Both sides of a robot's forearm need a removable cover. One side hides a belt drive, the other only cables. Origin: the wrist's pitch axis on the side face, x toward the tool.

- The side face is 102 mm high and ends in a half-round of 51 mm radius about the origin. At x = −294 it meets a raised neck.
- M4 threads at x = −278, −205, −121 and −38, each at z = ±42, and one at x = 45, z = 0.
- Belt side: a pulley of 45 mm diameter at the origin, 47.5 mm over its belt and 26 mm high, and one of 30 mm diameter at x = −150, 24 mm high. Under the first lies the reducer's flange, 76 mm in diameter and 6 mm high.
- A valve plate lies on the forearm's top, at z = 51, from x = −210 to −98. It reaches 5 mm out past the side face on the belt side, and 26 mm on the other.
- A gasket under the rim keeps out coolant.
- The arm runs fast only behind closed guards, but people teach it from close by, at up to 250 mm/s, so there should be no sharp corners.
- Two per arm, 300 a year.

The face and its threads are symmetrical about the forearm's axis. If the cover is too, one part turned over fits both sides, and one mould makes all 300. The cable side gets more room than it needs, which costs nothing.

I use PC-ABS, 2.5 mm thick, but only about 2 mm on the slope that rises from the neck. The cover is a shallow dome, 31 mm high, whose outline shrinks step by step away from the face. It clears the pulleys, and slips out of the mould by its own slope. The boss at the tip passes the reducer's flange by 0.8 mm.

The rim follows the face, 0.5 mm inside it, and stops 0.3 mm from the neck. With the face's own half height of 51 mm it would touch the valve plate, which overhangs both covers at z = 51. At 50.5 mm it passes under the plate, even if the cover sits 0.25 mm high on its screws. Each of the nine screws has a boss joined to the wall, with a 3.5 mm seat at the bottom of a 7.8 mm pocket. At the tip, the pocket would break through the dome in a feather edge, so that lip is cut back to a firm land.

With square corners in its outline, the cover would have two nearly square ridges that rise from the rim beside the neck. A radius of 4 mm in those corners rounds them. Across the ridge that still makes about 0.6 mm beside the first pockets, and further up the ridges are blunt. The outer lips of the eight pockets along the sides would come to about 45°, so their mouths have a radius of 0.5 mm.

The cut at the tip leaves square edges on a land about 0.9 mm wide, too narrow for two such radii. The two edges where the cut's sides meet the dome are square as well. The mould's drawing asks for a full round on the land, and for 0.5 mm on those two edges and on any pocket's mouth that the model leaves sharp.

CAD program (CadQuery, mm):

```python
"""Forearm cover. Here x starts at the elbow's axis and y at the forearm's middle: the brief's origin lies at x = 470, y = 46, and y points out of the side face."""

import math
import cadquery as cq

FOREARM = 470
CLEAR = {3: 3.4, 4: 4.5, 5: 5.5, 6: 6.6, 8: 9, 10: 11}
DRAFT = 1.2
SLOPE = math.tan(math.radians(DRAFT))
COVER_WALL = 2.5
COVER_SEAT = 3.5
COVER_ROUND, POCKET_ROUND = 1.5, 0.7  # in the covers' inside corners, and round the floors of their screw pockets, where this cover takes half
FORE_NECK = 176
FORE_HALF = 46
FORE_COVER = [(46, 50.5, 0), (55, 49.7, 3), (65, 46, 22), (73, 35, 56), (77, 22, 88)]  # y, half height, set back from the neck; the rim passes under the valve plate at z = 51
RIDGE_ROUND, MOUTH_ROUND = 4, 0.5  # outside: in the outline's corners beside the neck, and at the mouths of the side pockets
FORE_SCREWS = [(x, z) for x in (192, 265, 349, 432) for z in (-42, 42)] + [(FOREARM + 45, 0)]
FORE_POCKET, TIP_LIP = 7.8, (7.5, 54)  # the screws' pockets; the feather edge of the one at the tip is cut back, so wide and down to this y


def tapered(u, v, r, start, end):
    """A prism with round corners that narrows from y = start down to y = end, with draft; u and v are its pairs of x and z."""
    wide, high = u[1] - u[0], v[1] - v[0]
    long = start - end
    inset = long * SLOPE
    top = cq.Sketch().rect(wide, high).vertices().fillet(r)
    bottom = cq.Sketch().rect(wide - 2 * inset, high - 2 * inset).vertices().fillet(r - inset)
    return (
        cq.Workplane("XZ", origin=(sum(u) / 2, start, sum(v) / 2))
        .placeSketch(top, bottom.moved(cq.Location(cq.Vector(0, 0, long))))
        .loft()
    )


def notch(x, z, dx, dz, d):
    """The way to a screw, open toward (dx, dz)."""
    span = lambda at, side: (at - d / 2 + 30 * min(side, 0), at + d / 2 + 30 * max(side, 0))
    return tapered(span(x, dx), span(z, dz), 0.45 * d, FORE_COVER[-1][0], FORE_HALF - 5)


def blunt(body, edge, r):
    """Rounds an outer edge; where the modeller can't, the note on the mould's drawing asks for the same."""
    try:
        rounded = body.newObject([edge]).fillet(r)
        return rounded if rounded.val().isValid() else body
    except Exception:
        return body


def fore_side(y, start, high, r=0):
    """The forearm from the side: straight, and round about the wrist's pitch axis; r rounds the corners at its start."""
    side = cq.Workplane("XZ", origin=(0, y, 0)).moveTo(start, high - r).lineTo(start, r - high)
    if r:
        side = side.tangentArcPoint((r, -r))
    side = (
        side.lineTo(FOREARM, -high)
        .threePointArc((FOREARM + high, 0), (FOREARM, high))
        .lineTo(start + r, high)
    )
    if r:
        side = side.tangentArcPoint((-r, -r))
    return side.close().val()


def fore_dome(inset, r=0):
    rows = [(y - (1 if k == 0 else k / 4) * inset, high - inset, back + inset) for k, (y, high, back) in enumerate(FORE_COVER)]
    wires = [fore_side(y, FORE_NECK + 0.3 + back, high, r) for y, high, back in rows]
    return cq.Workplane(obj=cq.Solid.makeLoft(wires)).clean()


def forearm_cover_room():
    room = fore_dome(COVER_WALL)
    for x, z in FORE_SCREWS:  # a boss for each screw, joined to the wall
        room = room.cut(notch(x, z, int(z == 0), z and math.copysign(1, z), 13.5))
    # all corners but those of the open face
    rim = FORE_HALF - COVER_WALL
    return room.edges().filter(lambda e: e.Center().y > rim + 0.01).fillet(COVER_ROUND)


body = fore_dome(0, RIDGE_ROUND).cut(forearm_cover_room())

seat = FORE_HALF + COVER_SEAT
pocket = (
    cq.Workplane(
        obj=cq.Solid.makeCone(
            FORE_POCKET / 2, FORE_POCKET / 2 + 30 * SLOPE, 30, cq.Vector(0, seat, 0), cq.Vector(0, 1, 0)
        )
    )
    .faces("<Y")
    .edges()
    .fillet(POCKET_ROUND / 2)
)
for x, z in FORE_SCREWS:
    body = body.cut(pocket.translate((x, 0, z)))

tip, (wide, land) = FORE_SCREWS[-1][0], TIP_LIP
body = body.cut(tapered((tip, tip + 15), (-wide / 2, wide / 2), 1, FORE_COVER[-1][0], land))

holes = (
    cq.Workplane("XZ", origin=(0, seat, 0))
    .pushPoints(FORE_SCREWS)
    .circle(CLEAR[4] / 2)
    .extrude(COVER_SEAT)
)
body = body.cut(holes)

for x, z in FORE_SCREWS[:-1]:  # the top edge of each side pocket's wall is its mouth
    wall = body.faces("%CONE").faces(cq.selectors.NearestToPointSelector((x, FORE_HALF + 10, z)))
    mouth = max(wall.edges().vals(), key=lambda e: e.positionAt(0.5).y)
    body = blunt(body, mouth, MOUTH_ROUND)

result = body
```
